A flat mainspring sits in a barrel that is open toward the gears below. Something has to keep its coils from dropping out, without stopping the arbor that passes through.

Heights are from the movement's mounting face:
- barrel: 15.75 mm bore, open end at 14.8 mm, closed end at 20.6 mm;
- spring strip: 4.5 mm wide, coiled round the arbor;
- arbor: 4.94 mm thick, with a 6.6 mm collar whose upper face is at 12.5 mm;
- a pinion beside the barrel starts 8 mm from the arbor's axis and reaches up to 14.7 mm.

The coils slide on this piece as they wind and unwind, so friction must be low. It carries no load but the spring's edge. It should drop in place during assembly, with no fixing. Yearly need: 50,000.

The nearest support is the arbor's collar, 2.3 mm below the barrel's mouth. So I make a disc on a short sleeve that stands on the collar, moulded in acetal for low friction against steel.

The disc is 1 mm thick, with its upper face at 15.6 mm. That leaves 5 mm up to the barrel's closed end for the 4.5 mm strip. It is 15.15 mm across, so it enters the barrel with 0.3 mm to spare all round and stays 0.4 mm short of the pinion.

The sleeve is 7.1 mm across at its foot, a little wider than the collar, and has a 1 mm wall like the disc, so the moulding cools evenly. The 5.09 mm bore is loose on the arbor. The plate may turn with the arbor or stand still, so it needs no key or screw. The housing traps it from above.

The model, in CadQuery:

```python
"""Spring plate. Stands loose on the arbor's collar and keeps the mainspring's coils in their barrel."""

from math import sqrt
import cadquery as cq

PLAY = 0.06
CAST_PLAY = 0.15
ARBOR_D = 5
PAWL_Z = 6.2
STRIP = 0.25
STRIP_Z = 15.8
HALF_COILS = 23
WIND = 0.04


def turned(*points):
    """A solid of revolution about z from its (radius, z) outline."""
    return cq.Workplane("XZ").polyline(points).close().revolve(360, (0, 0, 0), (0, 1, 0))


COILS = []  # radii of the mainspring's half coils, such that winding strains them all alike
for _ in range(HALF_COILS):
    COILS.append(round(1 / (1 / sqrt((ARBOR_D + STRIP) ** 2 / 4 + STRIP * sum(COILS)) - WIND), 2))
HOOK_Y = COILS[0] + 2 * (sum(COILS[2::2]) - sum(COILS[1::2]))  # where the last coil ends
BARREL_R = max(HOOK_Y, 2 * COILS[-1] - HOOK_Y) + STRIP / 2 + 0.02
RATCHET_Z = (PAWL_Z + 0.1, PAWL_Z + 5.3)
COLLAR_Z = RATCHET_Z[1] + 1

bore, foot, top = (ARBOR_D - PLAY + CAST_PLAY) / 2, COLLAR_Z + 0.05, STRIP_Z - 0.2

result = turned((bore, foot), (bore + 1, foot), (bore + 1.1, top - 1), (BARREL_R - 0.3, top - 1), (BARREL_R - 0.3, top), (bore, top))
```
